A drone dock's long wall folds down on a hinge. It is a steel frame with a thin sheet on each face, and these members stiffen it where no wheels run.

- Each spans the 2,148 mm between a heel tube and a toe tube, both 90 mm high. It must touch both sheets.
- Three of the six lie behind butt joints between neighbouring sheets, and both sheet edges must bear on them.
- Up to 695 mm of wall width hangs on one member.
- Shut, the wall meets storm wind of 0.56 kN/m². Open, somebody may step on it: 1 kN at mid-span.
- Every kilogram has to be lifted by the wall's drive.
- Outdoors. 180 a year.

Both sheets must be touched, so the height is 90 mm. A box section 40 mm wide gives each sheet edge at a butt joint about 20 mm less the rounded corner, enough to weld on.

The step is the harder case: 1 kN × 2.148 / 4 = 537 N m. Wind gives 0.56 × 0.695 × 2.148² / 8 = 0.22 kN m. With a 2 mm wall the section modulus is about 11,000 mm³, so the stresses are 48 and 20 MPa. S235 has ample reserve, and a thicker wall would only load the drive. One piece weighs about 8.3 kg.

It is sawn square to 2,148 mm, with no holes, and welded to heel, toe and sheets. Paint follows once the wall is complete, but it can't reach this member between the sheets, and the holes for the wall's latch bolts let damp into the outermost bays. So each piece must get a weldable zinc primer outside before it is welded in.

The part in build123d (millimetres):

```python
"""Leaf rib."""

import math
from build123d import *

LEAF_TOE = -2288
HINGE_Y = 40
HEEL = (90, 90, 4)
LEAF_RIB = (40, 90, 2)
LUG_REACH = 50
HEEL_Y = HINGE_Y - LUG_REACH
LEAF_RIB_L = HEEL_Y - HEEL[0] - LEAF_TOE - LEAF_RIB[0]
UP = (0, 0, 1)
RIGHT = (1, 0, 0)
BACK = (0, 1, 0)
CUT = Mode.SUBTRACT


def across(axis, at):
    return {"X": Plane.YZ.offset(at), "Y": Plane.XZ.offset(-at), "Z": Plane.XY.offset(at)}[axis]


def both(size, middle=0):
    return middle - size / 2, middle + size / 2


def outline(corners):
    """A sketch through corners (u, v) or (u, v, radius)."""
    with BuildSketch() as flat:
        Polygon(*[c[:2] for c in corners], align=None)
        for radius in {c[2] for c in corners if len(c) > 2 and c[2]}:
            fillet([v for v in flat.vertices() if any(c[2:] == (radius,) and math.dist(c[:2], (v.X, v.Y)) < 1e-4 for c in corners)], radius)
    return flat.sketch


def oblong(w, h, radius=0, u=0, v=0):
    return [(u + s * w / 2, v + t * h / 2, radius) for s, t in ((-1, -1), (1, -1), (1, 1), (-1, 1))]


def pull(sketch, axis, span, mode=Mode.ADD):
    extrude(across(axis, span[0]) * sketch, amount=span[1] - span[0], dir={"X": RIGHT, "Y": BACK, "Z": UP}[axis], mode=mode)


def prism(corners, axis, span, mode=Mode.ADD):
    pull(outline(corners), axis, span, mode)


def tube(section, length, sharp=False):
    """A box section along x about the origin."""
    w, h, wall = section
    prism(oblong(w, h, 0 if sharp else 2 * wall), "X", both(length))
    prism(oblong(w - 2 * wall, h - 2 * wall, 0 if sharp else wall), "X", both(length), CUT)


with BuildPart() as rib:
    tube(LEAF_RIB, LEAF_RIB_L)

result = rib.part
```
